Needed: the swivel pin for the front caster of a 1.5 kg floor robot, 100,000 a year. Heights are above the floor, in mm.

- The caster's fork is pressed on it: bore 3.94, from 18.5 to 26. Under 18.5 is the gap between the fork's legs, 9.2 wide there and closed 4 ahead of the pin's axis; whatever stops the pin pulling through must fit in it.
- It turns in a plain plastic socket of 4.2 bore, from 26 to 37.
- A standard retaining clip for a 3.2 groove, 0.6 thick, sits on top of the socket and keeps the caster in when the robot is lifted.
- The roller, 18 across, has its axle 11.5 behind the pin at a height of 9; stay clear of it.
- When the roller hits an edge, up to 10 N pushes back at its axle.
- Dust and damp floors; no greasing.

The knock decides the strength. 10 N at a height of 9 acts 17 mm below the socket, so the pin bends with 170 N·mm. On 4 mm steel that is 27 MPa, which soft cold-heading steel carries easily.

A headed pin needs no machining. One blow forms the head from 4 mm wire, 7 mm across and 1.4 thick, which seats under the fork at 18.5. Its lower edge is rounded by 0.4, as the blow leaves it, and the roller passes more than 2 mm away. The groove is rolled, not cut.

The groove is 3.2 mm across and 0.65 wide, so the clip goes in freely. It starts at 37.2, which leaves 0.2 mm of play above the socket for the caster to swivel. The pin ends at 39.2, with a chamfer of 0.3 to lead it into fork and socket. Blackening only slows rust on damp floors.

The part in build123d (millimetres):

```python
"""Caster stem."""

from build123d import *

SOCKET_Z = 37
STEM_SEAT_Z = 18.5
STEM_D = 4
STEM_HEAD_D = 7
STEM_HEAD_T = 1.4
STEM_GROOVE_D = 3.2
CLIP_Z, CLIP_SLOT, STEM_TOP = SOCKET_Z + 0.2, 0.65, SOCKET_Z + 2.2


def figure(*corners):
    """A polygon; a corner's third number is its radius."""
    with BuildSketch() as plan:
        with BuildLine():
            Polyline([corner[:2] for corner in corners], close=True)
        make_face()
        for x, y, radius in (corner for corner in corners if len(corner) == 3):
            fillet(plan.vertices().sort_by_distance((x, y, 0))[0], radius)
    return plan.sketch


def spin(profile, *centres, mode=Mode.ADD, start=90, arc=360):
    """Revolves a profile, drawn as radius and height, about upright axes."""
    solid = revolve((Rot(Z=start) * Plane.XZ.location * profile).faces(), Axis.Z, arc, mode=Mode.PRIVATE)
    add([Pos(*centre) * solid for centre in centres or [(0, 0)]], mode=mode)


head, radius, groove = STEM_SEAT_Z - STEM_HEAD_T, STEM_D / 2, STEM_GROOVE_D / 2
with BuildPart() as stem:
    spin(figure((0, head), (STEM_HEAD_D / 2, head, 0.4), (STEM_HEAD_D / 2, STEM_SEAT_Z), (radius, STEM_SEAT_Z), (radius, CLIP_Z), (groove, CLIP_Z), (groove, CLIP_Z + CLIP_SLOT),
                (radius, CLIP_Z + CLIP_SLOT), (radius, STEM_TOP - 0.3), (radius - 0.3, STEM_TOP), (0, STEM_TOP)))

result = stem.part
```
